A hit on the chest frees the robot's head, and this part throws it. Latched, it is held down by the head; freed, it must rise 8 mm, stop, and stay in the torso. Light from a lamp below has to pass up through it. Make 100,000 a year.

Heights are from the torso's underside, on the neck axis, in the latched position. An ABS guide tube stands on the axis from 29.5 to 55.6: 8.97 mm outside at its foot, tapering 0.55° a side. Inside it a spring, 5.8 mm across, reaches up to 56.4 and pushes 3.2 N, falling to 1.1 N. The head's socket spans 47.6 to 58, with the same taper and 11.68 mm at its closed top. The torso's roof has a 12.5 mm hole; its underside, at 44.7, stops the part. Ribs 6.2 mm in front of the axis can keep it from turning. A switch plunger, 9.4 mm to the side, must be held down to 35.1.

The part is a cap over the guide tube: bore inside, head socket outside. Both surfaces taper at 0.55°, so the fit frees itself as soon as the head moves, and the same taper releases the moulding. Acetal slides on ABS with little friction, which matters when the spring is down to 1.1 N.

The outside is 12 mm at height 35.1 and ends at 58, with 0.12 mm play in the socket. The bore starts at 9.1 mm, which leaves a wall of about 1.5 mm. A skirt reaches down to 30.5, below the flange, so that 17 mm of tube still guide the post when it is up.

The flange is 25 x 12 mm and 1.6 mm thick. One end presses the switch, and both meet the torso's roof after the stroke; its flat front runs 0.2 mm behind the ribs. The 1.6 mm top takes the spring and has a 4.5 mm hole for the light.

The part in CadQuery (millimetres):

```python
"""Neck post."""

import math
import cadquery as cq

WALL = 1.6
POST_D = 12
POST_Z = (35.1, 58)
POST_FLANGE = (25, 12)
POST_FOOT = 30.5
POST_BORE = 9.1
POST_TAPER = 0.55

low, top = POST_Z
slope = math.tan(math.radians(POST_TAPER))

# Post and skirt, both narrowing away from the flange
skirt_r = (POST_D - 0.2) / 2
post = (
    cq.Workplane("XZ")
    .polyline([
        (0, POST_FOOT),
        (skirt_r - (low - POST_FOOT) * slope, POST_FOOT),
        (skirt_r, low),
        (POST_D / 2, low),
        (POST_D / 2 - (top - low) * slope, top),
        (0, top),
    ])
    .close()
    .revolve(360, (0, 0), (0, 1))
    .edges(">Z")
    .chamfer(0.5)
)

# Flange
flange = cq.Workplane("XY", origin=(0, 0, low)).box(*POST_FLANGE, WALL, centered=(True, True, False))

# Bore with a 45 degree lead-in at the foot and a 4.5 hole through the top
bore_r = POST_BORE / 2
lead = 0.3 / (1 - slope)
bore = (
    cq.Workplane("XZ")
    .polyline([
        (0, POST_FOOT),
        (bore_r + 0.3, POST_FOOT),
        (bore_r + 0.3 - lead, POST_FOOT + lead),
        (bore_r - (top - WALL - POST_FOOT) * slope, top - WALL),
        (4.5 / 2, top - WALL),
        (4.5 / 2, top),
        (0, top),
    ])
    .close()
    .revolve(360, (0, 0), (0, 1))
)

result = post.union(flange).cut(bore)
```
